The left loading arm of a small carrier is turned by a cylinder at its foot. The arm is a 12 mm plate and holds the cylinder's pin on one side only. This part must hold the other end. 400 a year.

Datum: arm pivot, arm raised; x rearward, z up; widths inward from the arm's inner face.
- Pivot boss: 32 mm tube, from the arm inward to 47.
- Cylinder pin: 20 mm, at (-48.4, -48.4). The rod eye is 30 mm wide and 36 mm across.
- The rod swings from 28 to 128 degrees away from the line eye to pivot, on its lower rear side.
- A plate on the hopper starts at 48. The pin's end, shim and clip need 8 mm before it.
- The hopper floor is 50 above the pivot. From here the arm turns 13 degrees rearward and 91 forward.

Load: 20 kN push, 15 kN pull, shared with the arm. Mud.

Held on both sides, the pin works in double shear and this part takes half the push, 10 kN. It is 6 mm S235, laser cut and folded once into an L. The upright leg stands 32 mm from the arm, which gives the 30 mm eye 1 mm each side. The short leg bridges back to the arm's face and is welded there.

The bearing pressure is 10,000 / (20 x 6) = 83 MPa. The eye's end is rounded at 26 mm, so 16 mm of metal surrounds the hole.

The bridge lies above the eye, opposite the side on which the rod swings. Its top is only 26 mm above the pivot: with the arm fully back, its front corner still clears the hopper floor by about 8 mm.

The plate's rear edge is scalloped to 32.4 mm round the pivot boss and welded to it, a second path for the load. Its inner face is at 38, which leaves 10 mm for the pin's end. The pin hole is reamed in line with the arm's after welding.

CAD program (CadQuery, mm):

```python
"""Left fork, drawn where it sits on the carrier: the arm pivot is at x 367, z 372, the arm's inner face at y -360, and inward is +y."""

from math import cos, radians, sin
import cadquery as cq


def polar(start, length, angle):
    return start[0] + length * cos(radians(angle)), start[1] + length * sin(radians(angle))


PIN = 20
HEAVY, HEAVY_R = 6, 8  # folded brackets
PIVOT = (367, 372)
CRANK = 68.4
ROD_EYE = polar(PIVOT, CRANK, 225)
ARM_Y = 372
LOWER_T = 12
FOOT_R = 26
BOSS_D = 32
FORK_GAP = 32
FORK_TOP = 398

x0, x1, arm, low = ROD_EYE[0] - FOOT_R, 342, ARM_Y - LOWER_T, PIVOT[1] + 2
y = -arm + FORK_GAP + HEAVY
bend = HEAVY_R + HEAVY

folded = (
    cq.Workplane("YZ", origin=(x0, 0, 0))
    .moveTo(y, low - 10)
    .lineTo(y, FORK_TOP - bend)
    .tangentArcPoint((y - bend, FORK_TOP), relative=False)
    .lineTo(-arm, FORK_TOP)
    .lineTo(-arm, FORK_TOP - HEAVY)
    .lineTo(y - bend, FORK_TOP - HEAVY)
    .tangentArcPoint((y - HEAVY, FORK_TOP - bend), relative=False)
    .lineTo(y - HEAVY, low - 10)
    .close()
    .extrude(x1 - x0)
)

fork = (
    cq.Workplane("XZ", origin=(0, y, 0))
    .polyline([
        (x0, low),
        polar(ROD_EYE, FOOT_R, 180),
        polar(ROD_EYE, FOOT_R, 315),
        (PIVOT[0] + 4, PIVOT[1] - 22),
        (PIVOT[0] + 4, low),
    ])
    .close()
    .extrude(HEAVY)
    .moveTo(*ROD_EYE)
    .circle(FOOT_R)
    .extrude(HEAVY)
    .moveTo(*PIVOT)
    .circle((BOSS_D + 0.4) / 2)
    .cutBlind(HEAVY)
    .moveTo(*ROD_EYE)
    .circle(PIN / 2)
    .cutBlind(HEAVY)
    .union(folded)
)

result = fork
```
